This is the foot of a swinging arm, and it passes 16 kN m of tilting moment, in any direction, into the column's spindle. The datum is the swing axis at the underside, with x along the arm.

Below:
- Spindle flange, 294 mm, with a pilot of 99.92 x 16 mm and an R3 root fillet. M16 threads at (±122, ±45) and (±72, ±108).
- Ring, 370/300 mm, with M16 threads at radius 167.5 and 40, 140, 220 and 320 degrees. A 10 mm dowel at x -167.5.

Above:
- Upright plate, 310 mm wide, at x 170 to 195.
- Two 15 mm gussets at y ±147.5, starting at x -95.
- Four posts with M10 studs, 16 mm long, on a 210 mm circle from 22.5 degrees.

A brake body 118 mm wide stands at 200 degrees, its near face 179 mm from the axis. Indoors; 60 a year.

The plate has to spread 16 kN m from two gussets and an upright plate into eight spindle bolts. With the moment in its worst direction, a bolt at (72, 108) sees 16 kN m x √((72 / 80,272)² + (108 / 54,756)²) = 35 kN, which suits M16.

I cut it from 25 mm S355, which welds well and, once faced to 24 mm, gives the posts' M10 studs their full thread. The outline is a 370 mm disc, which carries the gussets' tails and matches the ring below. A rectangle 330 mm wide runs on to x 207 and leaves room for welds round the upright plate. A flat 176 mm from the axis clears the brake body by 3 mm.

Welding pulls such a plate out of true. So the underside is faced, and the 100 mm pilot bore and the holes are made, after welding. Four M6 threads, drilled 5 mm and tapped before the facing, hold the plate for it. Their screws enter from above and reach 12 mm deep, so they end 12 mm short of the finished underside. With plain holes, the screws' heads would stand on the face that is cut. A 3 mm chamfer at the bore clears the pilot's fillet.

CAD program (OpenSCAD, mm):

```openscad
// Sole plate.

$fn = 96;

CLEAR_16 = 17.5;
PILOT_D = 100;
BACK_FILLET = 3;
CALIPER_WIDTH = 120;
SWING_BRAKE_ANGLE = 200;
SWING_FLAT = 176;
SOLE_T = 24;
// a ring round the spindle's own flange
SWING_FLANGE_D = 370;
SWING_FLANGE_BORE = 300;
FLANGE_CIRCLE = (SWING_FLANGE_D + SWING_FLANGE_BORE) / 2;
FLANGE_BOLTS = [for (angle = [40, 140, 220, 320]) FLANGE_CIRCLE / 2 * [cos(angle), sin(angle)]];
SOLE_DOWEL = [-FLANGE_CIRCLE / 2, 0];
// M6 threads, drawn at full diameter, for the screws that hold the plate from above while it is faced
FIXTURE_HOLE = 6;
FIXTURE_CIRCLE = 186;
SOLE_BOLTS = [for (p = [[122, 45], [72, 108]], i = [1, -1], j = [1, -1]) [i * p[0], j * p[1]]];
ROOT_X = 170;
ROOT_W = 310;
ROOT_T = 25;
DRUM_POST_CIRCLE = 210;
eps = 0.01;

function on_circle(d, count, start = 0) =
    [for (k = [0 : count - 1]) d / 2 * [cos(start + 360 * k / count), sin(start + 360 * k / count)]];

module oblong(x0, y0, x1, y1, radius = 0) {
    offset(r = radius) offset(delta = -radius)
        translate([x0, y0]) square([x1 - x0, y1 - y0]);
}

// Plain holes through all.
module holes(d, places) {
    for (place = places)
        translate([place[0], place[1], -eps])
            cylinder(d = d, h = SOLE_T + 2 * eps);
}

// Takes a main spindle's pilot, and clears its fillet.
module pilot_bore() {
    translate([0, 0, -eps]) {
        cylinder(d = PILOT_D, h = SOLE_T + 2 * eps, $fn = 240);
        cylinder(r1 = PILOT_D / 2 + BACK_FILLET + eps, r2 = PILOT_D / 2, h = BACK_FILLET + eps, $fn = 240);
    }
}

module fixture_holes() {
    holes(FIXTURE_HOLE, on_circle(FIXTURE_CIRCLE, 4, 45));
}

module brake_flat(thickness) {
    half = CALIPER_WIDTH / 2 + 1;
    rotate([0, 0, SWING_BRAKE_ANGLE])
        translate([SWING_FLAT, -half, -eps])
            cube([SWING_FLANGE_D - SWING_FLAT, 2 * half, thickness + 2 * eps]);
}

difference() {
    linear_extrude(SOLE_T) {
        circle(d = SWING_FLANGE_D, $fn = 360);
        oblong(0, -ROOT_W / 2 - 10, ROOT_X + ROOT_T + 12, ROOT_W / 2 + 10, 8);
    }
    brake_flat(SOLE_T);
    pilot_bore();
    holes(CLEAR_16, concat(SOLE_BOLTS, FLANGE_BOLTS));
    holes(10.1, [SOLE_DOWEL]);
    fixture_holes();
    holes(10, on_circle(DRUM_POST_CIRCLE, 4, 22.5));
}
```
